To close a small two-speed gearbox in a radio-controlled truck, 5,000 rear halves are needed a year. Its front half ends in a flat face, taken as y = 0, with the input shaft as axis (x left, z up): there it has M2.5 pilot holes at (-29, 12), (7, 12.5), (3, -14) and (-26, -18.5), and 2.42 mm dowel holes, 2.4 deep, at (-3, 13.8) and (-35, -10.7). Bearings of 5 x 10 x 4 mm start at y = 11.5 on the input shaft, which ends there, and on the output shaft at (-19.0, -2.7), which goes on rearward with up to 0.72 N m; a 4 mm rod at (-36.0, -2.7) slides 5 mm and reaches y = 20, gears up to 20.8 mm across run in grease, and a frame rail faces the gearbox at x = 25.8 with an M3 screw at y = 12, z = -4.9. The front half's opening, which this half must cover, runs round circles of 22.2 mm about the input shaft, 28.6 mm about the output shaft and 5.4 mm about the rod.

The shafts only run true if both halves agree, so two 2.4 mm dowels are moulded on the joint face and enter the front half before the screws pull it home. The part is injection moulded in PA6-GF30, with its bearing seats formed along the tool's opening.

It is a cup with 1.6 mm walls that follows the gears. Two bosses on its floor hold the bearings over 3.3 of their 4 mm. The input's boss is closed against grit, while the output's lets the shaft through. The rod has a 4.2 mm bore right through its own boss, so it can slide out at the end of its stroke.

The screw heads sit only 5 mm behind the joint, in counterbores beside the cup, so 10 mm screws reach 5 mm into the front half. The counterbores cut into the cup's walls, and leave only 0.7 to 1.1 mm of their 1.6 mm beside the heads. A round lug of 6.6 mm runs sideways to the rail, with a 12 mm deep hole for its thread-forming screw. A slide in the tool frees it.

The part in CadQuery (millimetres):

```python
"""Gearbox rear. The origin is the truck's: the joint face lies at y = -104, and the input shaft's axis at x = 10, z = 124."""

import cadquery as cq
from math import acos, atan2, cos, degrees, dist, radians, sin

DRAFT, SEAT_DRAFT = 1, 0.6  # degrees: on mouldings, and on their faces that something bears on
EDGE = 0.3  # lead-in chamfer of the dowels
PLAY = 0.05
MOULD_PLAY = 0.2
CLEAR = {2: 2.2, 2.5: 2.7, 3: 3.2}  # clearance holes
PILOT = {2: 1.6, 2.5: 2.0, 3: 2.4}  # holes in plastic, in which the screws form their thread
PEG = 2.4
PEG_L = 2
PEG_BOSS = 5.2
RAIL_X = 37
RAIL_T = 1.2
RAIL_IN = RAIL_X - RAIL_T
RAIL_HIGH = 128
RAIL_LOW = 100
RAIL_LINE = [(-238, RAIL_HIGH), (-106, RAIL_HIGH), (-62, RAIL_LOW), (28, RAIL_LOW), (78, RAIL_HIGH), (224, RAIL_HIGH)]
LUG = 6.6
SMALL_BEARING = (5, 10)
BEARING_W = 4
BEARING_BOSS = 13.2
BEARING_FLOOR = 1.2
SHAFT_WAY = 7.6
COARSE = 0.8
LOW_TEETH = (16, 32)
GEAR_W = 6
INPUT = (10, 124)
OUTPUT_DROP = 8
BOX_CENTRES = COARSE * sum(LOW_TEETH) / 2
OUTPUT = (INPUT[0] - BOX_CENTRES * cos(radians(OUTPUT_DROP)), INPUT[1] - BOX_CENTRES * sin(radians(OUTPUT_DROP)))
FORK_REACH = 17
FORK_ROD = 4
SHIFT_ROD = (OUTPUT[0] - FORK_REACH, OUTPUT[1])
GEARS_Y, GEARS_SPLIT, DOG_ZONE, CLIP_T = -115.5, -104, 10, 0.6  # y of the front bearings' inner face and of the joint; lengths of the dog ring's room and of a clip
HIGH_Y = GEARS_Y + 2 * PLAY + GEAR_W + DOG_ZONE
HIGH_W = GEAR_W + CLIP_T + 2 * PLAY
GEARS_END = HIGH_Y + HIGH_W + MOULD_PLAY
GEARBOX_SCREWS, GEARBOX_LUG_Y = [(-19, 136), (17, 136.5), (13, 110), (-16, 105.5)], -92
GEARBOX_PEGS = [(7, 137.8), (-25, 113.3)]


def polar(radius, angle, about=(0, 0)):
    return about[0] + radius * cos(radians(angle)), about[1] + radius * sin(radians(angle))


def heading(a, b):
    return degrees(atan2(b[1] - a[1], b[0] - a[0]))


def hull(plane, *circles):
    """The band round circles (d, centre) that are listed anticlockwise, drawn on a workplane."""
    ring = list(zip(circles, circles[1:] + circles[:1]))
    normals = [heading(a, b) - degrees(acos((da - db) / 2 / dist(a, b))) for (da, a), (db, b) in ring]
    d, centre = circles[0]
    outline = plane.moveTo(*polar(d / 2, normals[-1], centre))
    for k, ((da, a), (db, b)) in enumerate(ring):
        start, span = normals[k - 1], (normals[k] - normals[k - 1]) % 360
        outline = outline.threePointArc(polar(da / 2, start + span / 2, a), polar(da / 2, normals[k], a))
        outline = outline.lineTo(*polar(db / 2, normals[k], b))
    return outline.close()


def across(y):
    """The workplane at that y, with x and z as its coordinates."""
    return cq.Workplane("XZ", origin=(0, y, 0))


def rods(d, places, a, b, draft=0):
    """Round bodies from y = a, where they have their full diameter, to y = b."""
    return across(a).pushPoints(places).circle(d / 2).extrude(a - b, taper=draft)


def rail_z(y):
    """The height of the rail's middle."""
    (y0, z0), (y1, z1) = next(run for run in zip(RAIL_LINE, RAIL_LINE[1:]) if y <= run[1][0])
    return z0 + (z1 - z0) * (y - y0) / (y1 - y0)


def gear_room(a, b, wall=0.0):
    outline = hull(across(a), (22.2 + 2 * wall, INPUT), (28.6 + 2 * wall, OUTPUT), (5.4 + 2 * wall, SHIFT_ROD), (28.6 + 2 * wall, OUTPUT))
    return outline.extrude(a - b, taper=SEAT_DRAFT)


def bearing_seat(at, way_depth, lead=0.7):
    """A seat with its lead-in, and the shaft's way behind it."""
    r, floor = SMALL_BEARING[1] / 2, GEARS_END + BEARING_W
    return (
        cq.Workplane("XY")
        .polyline([
            (0, GEARS_END),
            (r + lead, GEARS_END),
            (r, GEARS_END + lead),
            (r, floor),
            (SHAFT_WAY / 2, floor),  # the floor clears the inner ring
            (SHAFT_WAY / 2, floor + way_depth),
            (0, floor + way_depth),
        ])
        .close()
        .revolve(360, (0, 0, 0), (0, 1, 0))
        .translate((at[0], 0, at[1]))
    )


GEARBOX_SCREW_SEAT = GEARS_SPLIT + 5

wall = GEARS_END + 0.4
lug_at = (GEARBOX_LUG_Y, rail_z(GEARBOX_LUG_Y))

pegs = rods(PEG, GEARBOX_PEGS, GEARS_SPLIT, GEARS_SPLIT - PEG_L).faces("<Y").edges().chamfer(EDGE)
lug = cq.Workplane("YZ", origin=(14, 0, 0)).center(*lug_at).circle(LUG / 2).extrude(RAIL_IN - 14, taper=SEAT_DRAFT)
lug_pilot = cq.Workplane("YZ", origin=(RAIL_IN, 0, 0)).center(*lug_at).circle(PILOT[3] / 2).extrude(-12, taper=SEAT_DRAFT)

case = (
    gear_room(GEARS_SPLIT, wall + 1.6, 1.6)
    .union(rods(5.6, GEARBOX_SCREWS, GEARS_SPLIT, GEARBOX_SCREW_SEAT, SEAT_DRAFT))
    .union(rods(PEG_BOSS - 0.4, GEARBOX_PEGS, GEARS_SPLIT, GEARS_SPLIT + 2.5, DRAFT))
    .union(pegs)
    .union(lug)
    .union(rods(BEARING_BOSS, [INPUT, OUTPUT], wall + 1, GEARS_END + BEARING_W + BEARING_FLOOR, DRAFT))
    .union(rods(6.8, [SHIFT_ROD], wall + 1, wall + 4.2))
    .cut(gear_room(GEARS_SPLIT, wall))
    .cut(bearing_seat(INPUT, 0.3))
    .cut(bearing_seat(OUTPUT, 4))
    .cut(rods(FORK_ROD + MOULD_PLAY, [SHIFT_ROD], wall, wall + 5))
    .cut(rods(CLEAR[2.5], GEARBOX_SCREWS, GEARS_SPLIT, GEARBOX_SCREW_SEAT))
    .cut(rods(4.9, GEARBOX_SCREWS, wall + 2, GEARBOX_SCREW_SEAT, SEAT_DRAFT))
    .cut(lug_pilot)
)

result = case
```
